A robot's tool drive is hollow, so that a customer can lead hoses down to the gripper. Something has to line that passage and keep the gear grease out of it. Heights count upward from the reducer's output face.
- It turns with the output, which has a 66.1 mm mouth and six M5 threads on an 84 mm circle. An O-ring of 69 mm bore lies in the output's face.
- Below the face there is a 100 mm round recess, 33 mm deep, whose lower 10 mm must stay free.
- Above, it passes a gear shaft of 70 mm bore that turns at a different speed.
- A fixed lip seal for a 66 mm shaft sits from 128 to 138 mm up.
- The passage must be at least 50 mm clear. The output turns at up to 195°/s.
- 300 a year.

The lip seal asks for a smooth, round 66 mm track, and the mouth centres the same diameter. I therefore turn one straight 66 mm tube with a flange at its foot, from C45. It needs no step anywhere, and it clears the faster gear shaft by 2 mm all round.

The bore is 60 mm. That leaves a 3 mm wall, stiff enough to turn true, and gives the hoses 10 mm more than asked. The tube rises 147 mm, so the seal's lip runs well below its end.

The flange is 98 mm across and 6 mm thick. It fits the recess with 1 mm to spare at the edge, and with the M5 heads below it still leaves over 20 mm free. It covers the O-ring, which stops grease from creeping down between tube and output. At 195°/s the track moves at only 0.11 m/s, so it needs no hardening. But turning leaves a fine spiral, which can carry grease past the lip and wears it, so the track must be plunge-ground to Ra 0.2 to 0.8 µm from 125 mm up to the tube's end. The program doesn't ask for that yet: the tube's `ground` field is empty, and must name the 66 mm diameter.

The part in CadQuery (millimetres):

```python
"""Flange centre tube. z counts up from the wrist's pivot, so the reducer's output face lies at T_CARRIER_Z, not at 0."""

import cadquery as cq

T_CARRIER_Z = -267
T_TUBE_SEAL = (66, 90, 10)
CLEARANCE = {3: 3.4, 4: 4.5, 5: 5.5, 6: 6.6, 8: 9, 10: 11, 12: 13.5, 16: 17.5, 20: 22}

z0 = T_CARRIER_Z - 6
z1 = z0 + 153
flange_r = 98 / 2
tube_r = T_TUBE_SEAL[0] / 2
bore_r = 60 / 2

# Corners (radius, z), to be revolved about z
half_section = [
    (bore_r + 1, z0),
    (flange_r - 0.5, z0),
    (flange_r, z0 + 0.5),
    (flange_r, T_CARRIER_Z - 0.5),
    (flange_r - 0.5, T_CARRIER_Z),
    (tube_r, T_CARRIER_Z),
    (tube_r, z1 - 1),
    (tube_r - 1, z1),
    (bore_r + 1, z1),
    (bore_r, z1 - 1),
    (bore_r, z0 + 1),
]

piece = cq.Workplane("XZ").polyline(half_section).close().revolve(360, (0, 0), (0, 1))

screw_holes = (
    cq.Workplane("XY", origin=(0, 0, z0))
    .polarArray(42, 30, 360, 6)
    .circle(CLEARANCE[5] / 2)
    .extrude(6 + 1)
)

result = piece.cut(screw_holes)
```
